On one side of a slide's carriage the guide rollers must be set against their shaft until the play is gone, by at least 0.6 mm either way, with the carriage already on its rail and only its top within reach. This stud carries such a roller. Upward from the roller's lower face: roller, 8 mm bore, to 11; spacer, 8.1 mm bore, to 12.5; carriage with a 6 mm hole to 17.5; then an open 15.5 mm recess up to the table's face at 28. A washer and M6 lock nut, 8.6 mm high together, sit in the recess. Loads are about 120 N across and 70 N along the stud. The stud may reach 4 mm below the roller, where the carriage's skirts end. Volume: 2,400 a year.

Turning the stud has to move the roller, so its journal is 0.75 mm off the axis of the shank that sits in the carriage. Half a turn covers 0.75 mm to either side of the middle. The 5.98 mm shank then still lies 0.25 mm inside the outline of the 7.98 mm journal, and roller and spacer slide over it; a throw above 1 mm would stop that.

The journal is 12 mm long and ends inside the spacer, so the nut clamps the roller's ring and not the step. The tip reaches 27.5, which is 1.4 mm through the nut and 0.5 mm under the table. A 3 mm hexagon socket in it holds the setting while the nut is tightened.

I turn journal and round 12 mm head first, then the shank in off-centre jaws, from 42CrMo4 because the clamped M6 section is small. It is zinc plated.

CAD program (CadQuery, mm):

```python
"""Eccentric stud."""

import math
import cadquery as cq

DRILL_POINT = 140
LEAD_IN = 0.4
SLIP = 0.02
ROLLER = (8, 24, 11)  # LFR50/8-8
STUD_HEAD = 12
STUD_HEAD_T = 3
TIP_CHAMFER = 0.7
THROW, THROW_L = 0.75, 12
ECCENTRIC_L = 27.5  # through the nut's nylon ring, and under the table's face
SOCKET_AF, SOCKET_DEEP, SOCKET_DRILL = 3, 3, 4


def turned(corners):
    """A solid about z through corners (radius, z)."""
    return cq.Workplane("XZ").polyline(corners).close().revolve(360, (0, 0, 0), (0, 1, 0))


def point_length(d):
    return d / 2 / math.tan(math.radians(DRILL_POINT / 2))


JOURNAL_D = ROLLER[0] - SLIP

journal = turned([
    (0, -STUD_HEAD_T),
    (STUD_HEAD / 2, -STUD_HEAD_T),
    (STUD_HEAD / 2, 0),
    (JOURNAL_D / 2, 0),
    (JOURNAL_D / 2, THROW_L - LEAD_IN),
    (JOURNAL_D / 2 - LEAD_IN / 2, THROW_L),
    (0, THROW_L),
]).translate((THROW, 0, 0))

# ISO 2936 key, 3 across flats
socket = (
    cq.Workplane("XY", origin=(0, 0, ECCENTRIC_L))
    .polygon(6, 2 * (SOCKET_AF / 2 + SLIP) / math.cos(math.pi / 6))
    .extrude(-SOCKET_DEEP)
)
floor = ECCENTRIC_L - SOCKET_DRILL
drill = turned([
    (0, ECCENTRIC_L),
    (SOCKET_AF / 2, ECCENTRIC_L),
    (SOCKET_AF / 2, floor),
    (0, floor - point_length(SOCKET_AF)),
])

stud = (
    cq.Workplane("XY", origin=(0, 0, THROW_L))
    .circle((6 - SLIP) / 2)
    .extrude(ECCENTRIC_L - THROW_L)
    .faces(">Z")
    .edges()
    .chamfer(TIP_CHAMFER)
    .union(journal)
    .cut(socket)
    .cut(drill)
)

result = stud
```
